Each of the three plug-on jaws of an indoor busway switch is a U of 0.8 mm copper alloy that carries 30 A, and this spring backs its two legs so that they keep their grip when warm. It lies under the jaw's foot in a pocket 24 x 20.4 mm and 1.2 mm deep, which must still hold the foot's edges square, and an M6 stud passes through the centre of both. Measured from that centre and the foot's underside, the jaw is 20 mm wide, its legs are 8.9 mm out at the root and lean inward 5 degrees over a straight 31 mm, and the bar pushes each leg out 1 mm at 32.8 mm up when seated, and 2 mm at 37 mm up as it enters; 9,000 are needed a year.

This part only has to push, so it can be steel, which keeps its spring force at temperatures where copper alloy slowly gives way. Stainless 301 strip, stamped and formed, needs no plating.

It is a plain U round the outside of the jaw. Its foot is 16.2 mm between bends, which leaves about 1.2 mm beside the jaw's roots, so only the tips touch its legs. They bear four fifths of the way up the straight legs, close to the bar yet clear of the jaw's curved part.

There the seated bar moves each leg about 0.7 mm. The spring's own legs are 25 mm of straight 0.5 mm strip on a bend that flexes too, which makes them as soft as straight legs of 29 mm. So it adds 3 x 190,000 x 0.208 x 0.7 / 29³ = 3.4 N a side. Entry moves it 1.2 mm, at 3 x 190,000 x 0.5 x 1.2 / (2 x 29²) = 200 MPa, modest for this steel.

It also leaves 0.7 mm of the pocket to hold the jaw's foot.

The part in CadQuery (millimetres):

```python
"""Jaw backer. z = 0 is its own underside; the jaw's foot lies on it, at z = 0.5."""

from math import asin, atan2, cos, degrees, radians, sin, sqrt
import cadquery as cq

BAR_D = 12.7
BAR_DEPTH = 32
JAW_W, JAW_FOOT, JAW_PINCH = 20, 6.5, 1
STRIP = 0.8
STRIP_R = 1.6
BACKER = 0.5
BACKER_R = 2
M6 = 6.6


def polar(r, angle):
    return cq.Vector(r * cos(radians(angle)), r * sin(radians(angle)))


def way(v):
    return degrees(atan2(v.y, v.x))


def tangent(foot, t, r, centre, seat):
    """Angle and length of the leg that runs from a bend at the end of a foot to a circle."""
    span = cq.Vector(centre) - cq.Vector(foot, t + r)
    return way(span) - degrees(asin((seat - r) / span.Length)), sqrt(span.Length**2 - (seat - r) ** 2)


def backer(d, rise, pinch, foot, width, hole):
    """A steel U whose tips bear on the legs of the jaw."""
    lean, leg = tangent(foot, STRIP, STRIP_R, (-pinch, STRIP + rise), d / 2)
    tip = cq.Vector(foot, BACKER + STRIP + STRIP_R) + polar(STRIP + STRIP_R, lean - 90) + polar(0.8 * leg, lean)
    angle, length = tangent(foot + 1.6, BACKER, BACKER_R, tip, 0)

    centre = cq.Vector(foot + 1.6, BACKER + BACKER_R)
    outer = centre + polar(BACKER_R + BACKER, angle - 90)
    inner = centre + polar(BACKER_R, angle - 90)
    flange = polar(length, angle)
    half = (
        cq.Workplane("XZ")
        .lineTo(foot + 1.6, 0)
        .threePointArc(centre + polar(BACKER_R + BACKER, angle / 2 - 90), outer)
        .lineTo(outer.x + flange.x, outer.y + flange.y)
        .lineTo(inner.x + flange.x, inner.y + flange.y)
        .lineTo(inner.x, inner.y)
        .threePointArc(centre + polar(BACKER_R, angle / 2 - 90), (foot + 1.6, BACKER))
        .lineTo(0, BACKER)
        .close()
        .extrude(width / 2, both=True)
    )
    return half.mirror("YZ", union=True).cut(cq.Workplane("XY").circle(hole / 2).extrude(BACKER))


BUS_JAW = (BAR_D, BAR_DEPTH, JAW_PINCH, JAW_FOOT, JAW_W, M6)

result = backer(*BUS_JAW)
```
